In a robot's upper arm, a belt turns the elbow gear's vertical input shaft at the same speed as its motor, whose pulley has 30 teeth of HTD 5M between two flanges, and this part takes the belt's pull on that shaft. From the spacer that it stands on, z = 0, the 25 mm shaft rises 13 mm with a flat 1 mm deep from z = 2 upward; the 9 mm belt is centred at z = 7.5, and a fixed guard lies at z = 17. It transmits up to 2.2 N m at up to 5,000 rpm in a closed, dry arm, and we need 200 a year.

Equal speeds fix the count at 30 teeth, which makes the pulley 46.6 mm across. It is turned from 6061 bar, and the grooves are milled. Aluminium is enough: 2.2 N m at the 23.9 mm pitch radius is a belt pull of only 92 N.

The toothed part is 11 mm wide for the 9 mm belt. Below it, a 2 mm rim of 52 mm diameter keeps the belt from sinking; the top stays open so that the belt can be slipped on, and the upper flange of the motor's pulley keeps it from climbing. At 13 mm high, the pulley stays 4 mm below the guard.

An M4 set screw at z = 7.5 bears on the shaft's flat. Between groove and bore there are 8.7 mm of metal, so an 8 mm screw sits wholly below the grooves, and the belt runs over it. Both ends of the bore have a 0.5 mm lead-in.

The model, in FreeCAD:

```python
"""Elbow pulley."""

import math
import FreeCAD as App
import Part
from FreeCAD import Vector

LEAD = 0.5
INPUT_BEARING = (25, 37, 7)
ELBOW_DRIVE = (5, 30, 11, 9)
HTD = {5: (1.14, 1.7), 8: (1.37, 2.2)}  # off the pitch diameter; thickness of the belt's back
HTD_GROOVE = {5: (2.1, 1.6, 0.5), 8: (3.4, 2.65, 0.8)}  # depth, and the radii of root and tip, which run into each other
PULLEY_RIM = 2


def polar(radius, angle):
    return Vector(radius * math.cos(angle), radius * math.sin(angle), PULLEY_RIM)


def arc(a, b, c):
    return Part.Arc(a, b, c).toShape()


def pulley_d(drive):
    pitch, teeth = drive[:2]
    return round(pitch * teeth / math.pi - HTD[pitch][0], 2)


def rim_d(drive):
    return round(pulley_d(drive) + 5)


def tip_arc(r, root, tip, groove, angle):
    """The rounded corner at angle, from the outside of the wheel to the groove around the point groove."""
    centre = polar(r - tip, angle)
    outer = polar(r, angle)
    inner = centre + (groove - centre) * (tip / (root + tip))
    way = (outer - centre) + (inner - centre)
    middle = centre + way * (tip / way.Length)
    return outer, middle, inner


def toothed(drive, bore):
    """A pulley on z = 0, with its own rim below the teeth."""
    pitch, teeth, width, _ = drive
    r, (deep, root, tip), top = pulley_d(drive) / 2, HTD_GROOVE[pitch], PULLEY_RIM + width
    rim = Part.makeCylinder(rim_d(drive) / 2, PULLEY_RIM)

    # angle between the centres of a groove and of the tips beside it
    to_root, to_tip = r - deep + root, r - tip
    spread = math.acos((to_root**2 + to_tip**2 - (root + tip)**2) / (2 * to_root * to_tip))
    half = math.pi / teeth
    edges = []
    for i in range(teeth):
        a = (2 * i + 1) * half
        groove = polar(to_root, a)
        p1, m1, q1 = tip_arc(r, root, tip, groove, a - spread)
        p2, m2, q2 = tip_arc(r, root, tip, groove, a + spread)
        edges += [
            arc(p1, m1, q1),
            arc(q1, polar(r - deep, a), q2),
            arc(q2, m2, p2),
            arc(p2, polar(r, a + half), polar(r, a + 2 * half - spread)),
        ]
    wheel = Part.Face(Part.Wire(edges)).extrude(Vector(0, 0, width))
    body = rim.fuse(wheel).removeSplitter()

    hole = Part.makeCylinder(bore / 2, top)
    lead_bottom = Part.makeCone(bore / 2 + LEAD, bore / 2, LEAD)
    lead_top = Part.makeCone(bore / 2, bore / 2 + LEAD, LEAD, Vector(0, 0, top - LEAD))
    return body.cut(hole).cut(lead_bottom).cut(lead_top)


drive = ELBOW_DRIVE
bore = INPUT_BEARING[0]

pulley = toothed(drive, bore)
set_screw = Part.makeCylinder(4 / 2, rim_d(drive) / 2, Vector(0, 0, PULLEY_RIM + drive[2] / 2), Vector(1, 0, 0))

result = pulley.cut(set_screw).removeSplitter()
Part.show(result)
```
